A sweeping roller 1.2 m long runs between two end plates. Each plate needs a holder for one sealed 6002 bearing (15 × 32 × 9), and the same part should serve both ends.

Datum: the plate's face, on the roller's axis.
- The plate is 5 mm thick, with a 26 mm hole for the shaft and M4 threads 24.5 mm to each side.
- At the driven end the bearing is held endways. At the other it must slide 0.75 mm either way; that plate has a recess 33 mm across and 1.5 mm deep.
- The shaft is up to 19.5 mm across where it passes through the holder. The bearing's inner ring measures 20.4 mm outside.
- Radial load 275 N: 230 N peak belt pull and half the 90 N on the bristles.
- Dusty, outdoors. 600 a year.

The two ends differ only in the plate, so one housing can do both. Its seat is exactly as deep as the bearing, 9 mm. Against a plain plate the ring is trapped. Against the recessed one it has 1.5 mm of travel, 0.75 mm each way.

I mill the housing from 6061-T6, 10 mm thick, and bore the seat. A 1 mm lip with a 29 mm opening stops the outer ring and clears the inner ring and shaft. A 0.5 mm chamfer helps the bearing in.

The outline is a 62 mm circle cut to 44 mm high, which leaves 6 mm of wall above and below the seat. The load presses on the seat at only about 275 / (32 × 9) = 1 MPa. Two M4 screws sit in 4.4 mm deep counterbores, so their heads don't stand out.

The model, in CadQuery:

```python
"""Bearing housing."""

import cadquery as cq

SIDES = (-1, 1)
CLEAR = {3: 3.4, 4: 4.5, 5: 5.5, 6: 6.6}  # clearance holes
LEAD_IN = 0.5
B6002 = (15, 32, 9, 20.4)
HOUSING_D, HOUSING_H, HOUSING_T, HOUSING_LIP, HOUSING_SCREW, HOUSING_SINK = 62, 44, 10, 29, 24.5, (8, 4.4)

housing = (
    cq.Workplane("XY")
    .circle(HOUSING_D / 2)
    .extrude(HOUSING_T)
    .intersect(cq.Workplane("XY").rect(HOUSING_D + 2, HOUSING_H).extrude(HOUSING_T))
)
housing = housing.edges("|Z").filter(lambda e: abs(e.Center().y) > 1).fillet(4)

housing = (
    housing.faces("<Z")
    .workplane(origin=(0, 0, 0))
    .cboreHole(HOUSING_LIP, B6002[1], B6002[2])
)
housing = (
    housing.faces("<Z")
    .edges("%CIRCLE")
    .filter(lambda e: abs(e.radius() - B6002[1] / 2) < 0.01)
    .chamfer(LEAD_IN)
)

screws = [(s * HOUSING_SCREW, 0) for s in SIDES]
housing = (
    housing.faces(">Z")
    .workplane(origin=(0, 0, HOUSING_T))
    .pushPoints(screws)
    .cboreHole(CLEAR[4], *HOUSING_SINK)
)

result = housing
```
